- The outer frame of a sliding wire shelf in an incubator. Cross bars and wires are welded to it later.
- Datum: the middle between the two side channels that guide it.
- The channels' webs are 534 mm apart. Each has a ledge 18 mm wide and 316 mm long, and a lip 10 mm wide with its underside 9.35 mm above the ledge.
- A panel 194.5 mm behind the datum stops the shelf when it is pushed in.
- The shelf carries 150 N, spread evenly, and weighs 11 N itself. It draws out 200 mm under load and must not tip.
- It is wiped with ethanol and autoclaved, and hands and glass touch it.
- Three per cabinet: 3,000 a year.

A closed ring of round rod gives smooth runners and has no cut ends to catch a hand. I bend it from 6.35 mm stainless 304, which survives the autoclave, and butt weld it midway along one side.

Outside it measures 530 x 388 mm. That leaves 2 mm at each web and 0.5 mm at the rear panel. The rod has 3 mm of play under the lips, so it slides freely and droops little.

The corners have a 12 mm centre-line radius. The straight sides therefore reach far back, and at full draw 137 mm still lies between the ledge's end and the lip's hold.

That position is the worst case. The part beyond the ledges puts 49 N x 118 mm on each side rod: 5,780 / 25.1 = 230 MPa. Annealed 304 yields near 210 MPa, so the frame depends on the welded wires to share the load. This has to be tested.

The part in OpenSCAD (millimetres):

```openscad
// Shelf frame.

$fn = 96;

SHELF = [530, 388];
ROD = 6.35;
ROD_R = 12;
FRAME_X = (SHELF[0] - ROD) / 2;
FRAME_Y = (SHELF[1] - ROD) / 2;
GAP = 0.2;  // between the rod's ends, in the middle of the +x side

// Sections along the rod: [centre of bend x, y, direction from it to the rod]
bend_x = FRAME_X - ROD_R;
bend_y = FRAME_Y - ROD_R;
corners = [[bend_x, -bend_y], [-bend_x, -bend_y], [-bend_x, bend_y], [bend_x, bend_y]];
steps = $fn / 4;
sections = concat(
    [[bend_x, -GAP / 2, 0]],
    [for (k = [0:3], s = [0:steps]) [corners[k][0], corners[k][1], -90 * (k + s / steps)]],
    [[bend_x, GAP / 2, -360]]
);

module tube(sections, radius, d) {
    n = $fn;
    last = len(sections) - 1;
    points = [
        for (p = sections, j = [0:n - 1])
            let (t = 360 * j / n, r = radius + d / 2 * cos(t))
            [p[0] + r * cos(p[2]), p[1] + r * sin(p[2]), d / 2 * sin(t)]
    ];
    sides = [
        for (i = [0:last - 1], j = [0:n - 1])
            let (k = (j + 1) % n)
            [i * n + j, (i + 1) * n + j, (i + 1) * n + k, i * n + k]
    ];
    ends = [
        [for (j = [0:n - 1]) j],
        [for (j = [n - 1:-1:0]) last * n + j]
    ];
    polyhedron(points = points, faces = concat(sides, ends), convexity = 4);
}

tube(sections, radius = ROD_R, d = ROD);
```
